We need the cross frame between the battery bay and the wing bay of an unmanned aircraft, 50 a year. Datum: the fuselage axis in the frame's plane; x sideways, h up.

- The shell's inside is about 158 mm to each side, 170 above and 136 below.
- Longerons, 14 wide and 4 thick, pass at h 0 against both sides. A 25 mm glass tape lines the shell's seam there, 0.45 mm deep.
- Battery floor, 4 thick: 30 mm tabs at x ±50, h -64.
- Payload floor, 4 thick: 30 mm tabs at x ±30, h 18.
- Side plates, 4 thick, at x ±100: 30 mm tabs centred on h 81. They hang on the wing.
- A circuit board on the front has M3 holes 140 x 86 apart, centred on h 62.

Cables must pass. At 3.8 g the overhung batteries send up to 640 N through the frame into the side plates. It sees -20 to 50 °C.

Everything here is a flat outline with slots, so I cut it by laser from 4 mm aircraft plywood, which bonds well to its neighbours. Aluminium would need more care in bonding and gain nothing at these loads.

A rim about 23 mm wide follows the shell. Three cross bars and two posts, each 20 mm wide, run only where something is attached, and the windows between them let the cables through. Slots are 4.2 mm for the 4 mm plates, which leaves 7.9 mm of wood on either side.

Each side plate takes 320 N. On the 4 x 4 mm end of its tab that is 20 MPa, before the adhesive helps.

The middle and upper bars also carry the board's four 3.4 mm holes, so it needs no bracket. At the seams the rim steps back over 26 mm of height, so the frame clears the tape and is still bonded to the shell elsewhere.

The part in build123d (millimetres):

```python
"""Main frame."""

import math
from functools import cache
from build123d import *

BOND = 0.15  # bond line
SHELL = 1
SEAM_WIDTH, SEAM_THICK, RESIN = 25, 0.25, 0.1  # glass tape inside the shells' seams, and the film of resin on each of its faces
TAPED = SHELL + SEAM_THICK + 2 * RESIN  # the skeleton's depth under the fuselage's seams
SLOT = 0.2  # play of a plate in its slot
DRAFT = 2.7  # the shells lean in from their parting
CLEAR = {3: 3.4, 4: 4.5, 6: 6.4}  # clearance holes
HULL = [  # station, half width, above the axis, below it, fullness above, fullness below
    (0, 0, 0, 0, 2, 2), (15, 45, 39, 32, 2.05, 2.05), (50, 83, 73, 59, 2.1, 2.1), (105, 115, 106, 81, 2.2, 2.2),
    (200, 139, 139, 101, 2.3, 2.35), (350, 154, 165, 119, 2.45, 2.5), (520, 159, 172, 134, 2.7, 2.5), (700, 159, 165, 146, 2.8, 2.5),
    (900, 153, 146, 153, 2.8, 2.5), (1065, 142, 129, 151, 2.75, 2.45), (1260, 123, 110, 134, 2.6, 2.4), (1460, 98, 92, 105, 2.4, 2.3),
    (1710, 68, 71, 70, 2.25, 2.2), (1910, 51, 56, 51, 2.1, 2.1), (2080, 42, 43, 42, 2, 2), (2120, 40, 40, 40, 2, 2)]
FRAME = 4
BAND = 22
LONGERON = 14
TAB = 30
MAIN_FRAME = 560
BATTERY_FLOOR = -64
PAYLOAD_FLOOR = 18
FLOOR_TABS = 50
SIDE_X = 100
POWER_HOLES = (140, 86)
POWER_H = 62


def sin(angle):
    return math.sin(math.radians(angle))


def cos(angle):
    return math.cos(math.radians(angle))


def tan(angle):
    return math.tan(math.radians(angle))


def across(v):
    return Vector(-v.X, v.Y, v.Z)


def station(s):
    """Sketch plane across the fuselage: x as it is, y upward; it faces the nose."""
    return Plane.XZ.offset(-s)


@cache
def bends(xs, ys):
    """Second derivatives of the natural spline through the points."""
    ratio, rest = [0], [0]
    for k in range(1, len(xs) - 1):
        a, b = xs[k] - xs[k - 1], xs[k + 1] - xs[k]
        pivot = 2 * (a + b) - a * ratio[-1]
        ratio.append(b / pivot)
        rest.append((6 * ((ys[k + 1] - ys[k]) / b - (ys[k] - ys[k - 1]) / a) - a * rest[-1]) / pivot)
    out = [0]
    for r, q in zip(ratio[::-1], rest[::-1]):
        out.insert(0, q - r * out[0])
    return out


def faired(rows, x, spread=float):
    """The row at x, on a batten laid through the given rows."""
    xs, x = tuple(spread(r[0]) for r in rows), spread(x)
    k = min(max(sum(x >= v for v in xs) - 1, 0), len(xs) - 2)
    h = xs[k + 1] - xs[k]
    t = (x - xs[k]) / h
    return [(1 - t) * ys[k] + t * ys[k + 1] - h * h * t * (1 - t) * ((2 - t) * bends(xs, ys)[k] + (1 + t) * bends(xs, ys)[k + 1]) / 6 for ys in list(zip(*rows))[1:]]


def steps(a, b, count):
    return [a + (b - a) * k / count for k in range(count + 1)]


def spline(points):
    return Edge.make_spline(points, parameters=list(range(len(points))))


def closed(*runs):
    """A wire along the runs of edges, with straight lines over the gaps between them."""
    edges = []
    for (run, end), (after, start) in zip([(r, r[2]) for r in runs], [(r, r[1]) for r in runs[1:] + runs[:1]]):
        edges += run[0] + ([Edge.make_line(end, start)] if (end - start).length > 1e-5 else [])
    return Wire(edges)


def oval_point(y, half, high, full, angle, lean=0):
    c, s = cos(angle), abs(sin(angle))
    r = (abs(c) ** full + s ** full) ** (-1 / full)
    return Vector((half - lean * abs(high) * r * s) * r * c, y, high * r * s)


def hull_point(s, angle, side):
    half, above, below, full_above, full_below = faired(HULL, s, math.sqrt)
    return oval_point(s, half, above if side > 0 else -below, full_above if side > 0 else full_below, angle, tan(DRAFT))


def arch_points(surface, s, inset, side):
    """Half a section of a surface, from port over the top (or under the bottom) to starboard, the inset inside it."""
    points = []
    for angle in steps(0, 90, 8):
        half = side if angle else 1
        p = surface(s, angle, half)
        normal = (surface(s + 0.2, angle, half) - surface(s - 0.2, angle, half)).cross(surface(s, angle + 0.1, half) - surface(s, max(angle - 0.1, 0), half)).normalized() * half
        level = Vector(normal.X, 0, normal.Z if angle else 0)
        p -= level * (inset / level.length ** 2)
        points.append(Vector(p.X if angle < 90 else 0, s, p.Z if angle else 0))
    return points + [across(p) for p in points[-2::-1]]


def arch(surface, s, inset, side, way=1):
    points = arch_points(surface, s, inset, side)[::way]
    return [spline(points)], points[0], points[-1]


def ring(surface, s, inset):
    return closed(arch(surface, s, inset, 1), arch(surface, s, inset, -1, -1))


def seam_points(s, inset, side, half=SEAM_WIDTH / 2):
    """Points on the hull from the port seam upward or downward."""
    edge = arch(hull_point, s, inset, side)[0][0]
    return [edge @ (u / edge.length) for u in steps(0, half, 3)]


def about(half, middle=0):
    return middle - half, middle + half


def corners(x, y):
    return [(a * x / 2, b * y / 2) for b in (-1, 1) for a in (1, -1)]


def patch(x, y):
    """A rectangle between pairs of coordinates, for a sketch."""
    return Face(Wire.make_polygon([(x[0], y[0]), (x[1], y[0]), (x[1], y[1]), (x[0], y[1])]))


def flat(sketch, thick, plane=Plane.XY):
    """A plate that lies half on each side of a plane."""
    with BuildPart() as part:
        with BuildSketch(plane.offset(-thick / 2)):
            add(sketch)
        extrude(amount=thick)
    return part.part


def hull_section(s, inset):
    return station(s).to_local_coords(Face(ring(hull_point, s, inset)))


def frame_outline(s, bars=(), slots=(), top=None, holes=(), inset=SHELL + BOND, band=BAND, taped=True):
    """A rim with cross bars, slots for tabs, and notches for the longerons and the seam tapes."""
    narrow = s - FRAME / 2 if s < 600 else s + FRAME / 2
    with BuildSketch() as windows:
        add(hull_section(narrow, band + 2))
        for bar in bars:
            add(patch(*bar), mode=Mode.SUBTRACT)
    with BuildSketch() as outline:
        add(hull_section(narrow, inset))
        add(windows.sketch, mode=Mode.SUBTRACT)
        inner = min(longeron_x(u) for u in about(FRAME / 2, s)) - LONGERON - 0.1
        for cut in [*slots, ((inner, 200), about(FRAME / 2 + SLOT / 2)), ((-200, -inner), about(FRAME / 2 + SLOT / 2))]:
            add(patch(*cut), mode=Mode.SUBTRACT)
        if taped:
            relief = min(seam_points(narrow, TAPED, side)[-1].X for side in (1, -1))
            add([patch(x, about(SEAM_WIDTH / 2 + 0.5)) for x in ((relief, 200), (-200, -relief))], mode=Mode.SUBTRACT)
        if top:
            add(patch(about(200), (top, 200)), mode=Mode.SUBTRACT)
        if holes:
            with Locations(*holes):
                Circle(CLEAR[3] / 2, mode=Mode.SUBTRACT)
    return outline.sketch


def longeron_x(s):
    return arch(hull_point, s, TAPED, 1)[1].X - FRAME / 2 * tan(DRAFT) - 0.03


def cross_bar(h):
    return about(200), about(10, h)


def floor_slots(h, x=FLOOR_TABS):
    return [(about(TAB / 2 + SLOT / 2, way * x), about(FRAME / 2 + SLOT / 2, h)) for way in (1, -1)]


SIDE_POSTS = [(about(10, way * SIDE_X), (PAYLOAD_FLOOR, 200)) for way in (1, -1)]
SIDE_TAB = 81  # height of the side plates' tabs
SIDE_SLOTS = [(about(FRAME / 2 + SLOT / 2, way * SIDE_X), about(TAB / 2 + SLOT / 2, SIDE_TAB)) for way in (1, -1)]

bars = [cross_bar(BATTERY_FLOOR), cross_bar(PAYLOAD_FLOOR), cross_bar(POWER_H + POWER_HOLES[1] / 2), *SIDE_POSTS]
holes = [(x, POWER_H + h) for x, h in corners(*POWER_HOLES)]

result = flat(frame_outline(MAIN_FRAME, bars, floor_slots(BATTERY_FLOOR) + floor_slots(PAYLOAD_FLOOR, 30) + SIDE_SLOTS, holes=holes), FRAME, Plane.XZ)
```
